- Closing a switchgear door must unlock the breaker's handle; this part on the door does it by moving a pawl.
- Datum: the point on the shut door's inner face straight in front of the pawl's pivot; x right, z up, y inward.
- Pawl: its leg hangs to z -73, is 2 thick from y 23, and rests with its left edge at x -1.5. It swings to the right: free from 3 degrees, stopped at 8.
- The handle must stay locked until the door is almost shut.
- The door may hang 1.5 mm to either side. It swings on an upright hinge pin at x -121.5, y 11.5.
- Housing above: underside at z -62. A sliding tongue works left of x -24. The depth ends at y 45.
- Force: a 1.5 N spring on the pawl.
- The door is 2 mm steel and can take welds; 4,000 a year.

A door moves inward and the pawl sideways, so the finger is a wedge. It passes under the housing at z -66 to -68 and meets the leg's left edge.

Its right edge starts at the 8 mm wide tip and slopes 12 over 16. With the door shut, the edge at y 23 stands at x 4, so the leg has moved 5.5. At 67 below the pivot that is 4.7 degrees. A door hanging 1.5 off gives 4.0 to 7.0 of movement, while 3.5 frees the handle and 9.4 reaches the stop. As the door swings, the finger also shifts a little sideways, so the pawl comes free in the last 3 mm or so of closing, or 1.4 degrees; with the door hanging 1.5 to the right, in the last 5.5 mm.

The spring's load is tiny, so 2 mm DC01 is ample. One laser-cut blank, 20 wide and about 55 long, is folded once into a blade that reaches 35 and a foot 24 high; the foot is spot welded to the door. Radii of 5 and 2 on the ramp's ends let the leg slide without catching.

CAD program (CadQuery, mm):

```python
"""Door finger. Reaches in under the housing; its ramp turns the pawl free of the handle in the door's last 1.4 degrees.
The origin lies on the door's inner face, in line with the blade's top and right edge: x 7, z -66 from the brief's datum, with the same axes."""

import cadquery as cq

T = 2
DOOR_FOOT = 24
DOOR_FINGER = (20, 35, 16, 12)  # width and length, and the length and rise of its ramp
THROUGH = 400


width, length, ramp, rise = DOOR_FINGER

outline = (
    cq.Workplane("XY")
    .polyline([(0, 0), (0, length - ramp), (-rise, length), (-width, length), (-width, 0)])
    .close()
    .extrude(THROUGH, both=True)
    .edges("|Z").edges(">Y").fillet(2)
    .edges(cq.selectors.NearestToPointSelector((0, length - ramp, 0))).fillet(5)
)

finger = (
    cq.Workplane("YZ")
    .moveTo(length, 0)
    .lineTo(2 * T, 0)
    .tangentArcPoint((0, -2 * T), relative=False)
    .lineTo(0, -DOOR_FOOT)
    .lineTo(T, -DOOR_FOOT)
    .lineTo(T, -2 * T)
    .tangentArcPoint((2 * T, -T), relative=False)
    .lineTo(length, -T)
    .close()
    .extrude(-width)
    .intersect(outline)
)

result = finger
```
